- The bone between knuckle and outer joint of a tendon-driven robot finger. Axes parallel, 39 apart.
- Datum: knuckle axis x, z toward the tip, pad at -y.
- Knuckle: a fork 8.2 wide inside, floor radius 8.3. Bearings 4 x 8 x 3 start 4.0 from the middle. Lugs in the floor's corners, 25 to 50° toward the back and beyond radius 4.7, reach in to 3.3. Travel -25 to 100°.
- Outer joint: the next link's tongue, 7.6 wide, radius 7.8, with the same bearings. Tracks in its flanks, 0.8 deep beyond radius 4.4, take lugs placed as in the knuckle's fork, and stop it 2° past its travel. Travel -15 to 107°. It must go in without tools, and come free unharmed when knocked.
- Knuckle tendons wind at radius 7, x = 1.6. The outer joint's pair arrives at x = -0.4, should keep its length as the knuckle bends, and leaves at y = ±4.
- Stall: 102 N a tendon, two at once.
- Finger width at most 20.
- 400 a year.

With two tendons at stall, the knuckle bearing on the side of x = 1.6 carries 113 N. On a 4 mm stub that is 113 × 1.5 / 6.3 mm³ = 27 MPa, which PLA stands along its layers but hardly across them. The link is therefore printed solid, lying on its back. Its layers are 0.1 thick, because the lips at the far end reach only that far across them.

The knuckle end is a tongue 7.6 wide with a groove and a knot pocket for its own tendons. Tracks 0.8 deep in its flanks take the fork's lugs, and their ends stop the joint 2° past its travel. The outer joint's pair crosses through a slit, between two 2 mm steel pins set 0.6 beyond the axis, so its length hardly changes. Two 1.2 holes lead it on.

The far end is a fork 17.4 wide. Its seats open toward the tip, away from the tendons' pull, and their lips hold each bearing by 0.1 a side, so a knock frees the next link. The shank between is 13.4 x 11.4, slimmer than the fork, to leave room for a soft skin.

CAD program (FreeCAD, mm):

```python
"""Finger proximal link."""

import FreeCAD as App
import Part
from FreeCAD import Vector
from math import cos, radians, sin, sqrt

FIT = 0.2  # play between printed faces
BOND = 0.1  # play across a glued seat
SNAP = 0.1
LIP_W, LIP_LAND = 1.1, 0.4  # a lip runs so far from its seat's open edge, where the wall can spring, and so far along the bearing's way in
END_PLAY = 0.3  # of a joint between its seats
BEARING = (4, 8, 3)  # MR84ZZ: bore, outside, width
TENDON_D, TENDON_HOLE = 0.4, 1.2  # braided UHMWPE fishing line that breaks at 300 N or more
KNOT_D = 2.4  # pocket for a stopper knot
TONGUE_R = 7.8
WIND_R = 7
FLEX_HALF = 3.8
COLLAR_D, COLLAR_T = 5, 0.2  # shoulder for the inner ring
GROOVE_X, SLIT_X, SLIT_W = 1.6, -0.4, 1.2
GUIDE_R, GUIDE_GAP, EXIT_Y = 0.6, 2.8, 4  # guide pins: beyond the axis, apart; tendon mouths in a fork
GUIDE_PIN = 4
KNUCKLE_RANGE = (-25, 100)
STOP_PAST = 2  # the hand calibrates by running each joint against its stops, which lie this far past its range
STOP_LUG, STOP_GAP = (25, 50), 0.3  # the lugs in a fork, by their angles from its floor toward its back, and their play
TRACK_R, TRACK_DEEP = 4.4, 0.8  # the lugs' tracks in a tongue's flanks
HALF, DISC, SHANK, SKIN_START = 8.7, 8, (6.7, -5, 6.4), 6
LENGTH = 39
SIDES = (-1, 1)


def polar(r, angle):
    return r * cos(radians(angle)), r * sin(radians(angle))


def block(xs, ys, zs):
    """A box between two values on each axis."""
    return Part.makeBox(xs[1] - xs[0], ys[1] - ys[0], zs[1] - zs[0], Vector(xs[0], ys[0], zs[0]))


def rod(a, b, d):
    """A round hole or boss from a to b."""
    way = Vector(b) - Vector(a)
    return Part.makeCylinder(d / 2, way.Length, Vector(a), way)


def polygon(points):
    return Part.Face(Part.makePolygon([*points, points[0]]))


def prism(points, span, disc=None):
    """Extrudes a polygon, and a disc (y, z, radius), along x over span."""
    start, width = min(span), abs(span[1] - span[0])
    solid = polygon([Vector(start, y, z) for y, z in points]).extrude(Vector(width, 0, 0))
    if disc:
        y, z, r = disc
        cylinder = Part.makeCylinder(r, width)
        cylinder.Placement = App.Placement(Vector(start, y, z), App.Rotation(Vector(1, 1, 1), 120))
        solid = solid.fuse(cylinder).removeSplitter()
    return solid


def stubs(half):
    """Two bearing stubs along x, each behind a shoulder for the inner ring."""
    r, end = BEARING[0] / 2, half + COLLAR_T + BEARING[2] - 0.1
    profile = [(half - 0.5, 0), (half - 0.5, COLLAR_D / 2), (half + COLLAR_T, COLLAR_D / 2), (half + COLLAR_T, r), (end - 0.3, r), (end, r - 0.3), (end, 0)]
    stub = polygon([Vector(x, y, 0) for x, y in profile]).revolve(Vector(0, 0, 0), Vector(1, 0, 0), 360)
    return [stub, stub.rotated(Vector(0, 0, 0), Vector(0, 0, 1), 180)]


def seats(half, reach=12):
    """The two seats of a fork about x, for a tongue of that half width; their floors are relieved for the inner rings."""
    floor = half + COLLAR_T + BEARING[2] + END_PLAY / 2
    r = BEARING[1] / 2
    # An arc seat whose lips let the bearing snap in from above
    lip = sqrt(r * r - (r - SNAP) ** 2)
    side = [(r - SNAP, 0), (r - SNAP, lip + LIP_LAND), (r + FIT, lip + 2), (r + FIT, reach)]
    mouth = prism(side + [(-u, v) for u, v in side[::-1]], (half, floor))
    tools = [
        mouth.fuse(rod((half, 0, 0), (floor, 0, 0), 2 * r)).removeSplitter(),
        block((half + COLLAR_T + LIP_W, floor), (-r, r), (0, r)),  # behind the lips the mouth is as wide as the bearing
        rod((floor, 0, 0), (floor + FIT, 0, 0), sum(BEARING[:2]) / 2),
    ]
    return tools + [tool.rotated(Vector(0, 0, 0), Vector(0, 0, 1), 180) for tool in tools]


def mouths(y, z):
    """Where a joint's flexor and extensor leave the floor of its fork."""
    return [(y + s * EXIT_Y, z - sqrt((TONGUE_R + 0.5) ** 2 - EXIT_Y**2)) for s in SIDES]


def tongue(half, neck):
    """The disc that carries a link's bearings, with its neck (front, back, top)."""
    front, back, top = neck
    disc = rod((-half, 0, 0), (half, 0, 0), 2 * TONGUE_R)
    return disc.multiFuse([block((-half, half), (front, back), (0, top)), *stubs(half)]).removeSplitter()


def tendon_groove(x, half):
    """The groove that the joint's own tendon winds in; it runs on through the neck to the knot pocket."""
    r = WIND_R - TENDON_D / 2
    profile = [(x - 0.4, r), (x + 0.4, r), (x + 0.7, r + 0.6), (x + 0.7, TONGUE_R + 0.2), (x - 0.7, TONGUE_R + 0.2), (x - 0.7, r + 0.6)]
    groove = polygon([Vector(u, 0, -v) for u, v in profile]).revolve(Vector(0, 0, 0), Vector(1, 0, 0), 360)
    return [groove, rod((x - KNOT_D / 2 + 0.2, 0, WIND_R), (half + 0.1, 0, WIND_R), KNOT_D)]


def passing_slit(swing, pin, margin=8):
    """The fan through which outer tendons cross the joint, and the slots in which its two guide pins slide up to the axis."""
    reach, side, r = TONGUE_R + 1.5, GUIDE_GAP / 2, 1 + BOND / 2
    gap = [(-side, GUIDE_R), (-1, GUIDE_R + 2.4), (1, GUIDE_R + 2.4), (side, GUIDE_R)]
    fan = [polar(reach, -90 - swing[0] + margin - (swing[1] - swing[0] + 2 * margin) * k / 4) for k in range(5)]
    tools = [prism(gap + fan, (SLIT_X - SLIT_W / 2, SLIT_X + SLIT_W / 2))]
    for y in (-side, side):
        slot = [(y - r, GUIDE_R), (y + r, GUIDE_R), (y + r, -reach), (y - r, -reach)]
        tools.append(prism(slot, (SLIT_X - (pin + BOND) / 2, SLIT_X + (pin + BOND) / 2), (y, GUIDE_R, r)))
    return tools


def stop_sector(first, last, r, span):
    """Beyond r from a joint's axis, between two angles from its -z."""
    sector = prism([(0, 0), *(polar(2 * TONGUE_R, first - 90 + (last - first) * k / 4) for k in range(5))], span)
    return sector.cut(rod((min(span), 0, 0), (max(span), 0, 0), 2 * r))


def stop_tracks(swing, half=FLEX_HALF):
    # The tracks in which a fork's lugs run; their ends are the joint's stops
    first, last = STOP_LUG[0] - swing[1] - STOP_PAST, STOP_LUG[1] - swing[0] + STOP_PAST
    return [stop_sector(first, last, TRACK_R, (s * (half - TRACK_DEEP), s * (half + COLLAR_T))) for s in SIDES]


def tongue_room(points, disc, half):
    """A fork's room for a tongue, but for a lug in each corner of its floor."""
    between = half - TRACK_DEEP + STOP_GAP
    tools = [prism(points, (-between, between), disc)]
    for s in SIDES:
        span = (s * between, s * (half + STOP_GAP))
        tools.append(prism(points, span, disc).cut(stop_sector(*STOP_LUG, TRACK_R + STOP_GAP, span)))
    return tools


def cheeks(z):
    """A fork's outline with rounded edges: the joint's disc at z."""
    disc = rod((-HALF, 0, z), (HALF, 0, z), 2 * DISC)
    return disc.makeFillet(0.9, [e for e in disc.Edges if isinstance(e.Curve, Part.Circle)])


def fork(z):
    """Opens a fork for the next link's tongue, and cuts the seats of its bearings."""
    room = [(-14, -10), (-5, -6.8), (0, 0), (5, -5), (14, -5), (14, 14), (-14, 14)]
    tools = tongue_room(room, (0, 0, TONGUE_R + 0.5), FLEX_HALF) + seats(FLEX_HALF)
    return [tool.translated(Vector(0, 0, z)) for tool in tools]


def joint_room(span):
    """What a skin leaves free round a joint: its disc, and a bevel on the pad's side that closes at full flexion."""
    bevel = [(-16, 21.5), (-DISC * 0.7, DISC * 0.95)]
    edge = [*bevel, (0, 0), (DISC / 2, SKIN_START), (16, SKIN_START), (16, -12), (-16, -12)]
    return prism(edge, span, (0, 0, DISC + 0.4))


def shank(start, end):
    half, front, back = SHANK
    box = block((-half, half), (front, back), (start, end))
    return box.makeFillet(2.6, [e for e in box.Edges if e.BoundBox.ZLength > 1])


def proximal_ways(length):
    start = Vector(SLIT_X, 0, GUIDE_R + 1.6)
    return [(start, Vector(0, *m)) for m in mouths(0, length)]


def proximal_link(length):
    half, front, back = SHANK
    part = shank(SKIN_START, length - DISC / 2)
    part = part.cut(joint_room((-half - 1, half + 1)))
    part = part.fuse(tongue(FLEX_HALF, (front, back, DISC + 2))).removeSplitter()
    part = part.fuse(cheeks(length)).removeSplitter()
    tools = fork(length)
    tools += tendon_groove(GROOVE_X, FLEX_HALF)
    tools += passing_slit(KNUCKLE_RANGE, GUIDE_PIN)
    tools += stop_tracks(KNUCKLE_RANGE)
    for start, end in proximal_ways(length):
        way = (end - start).normalize()
        tools.append(rod(start, end + way * 1.5, TENDON_HOLE))
    for tool in tools:
        part = part.cut(tool)
    return part.removeSplitter()


result = proximal_link(LENGTH)
Part.show(result)
```
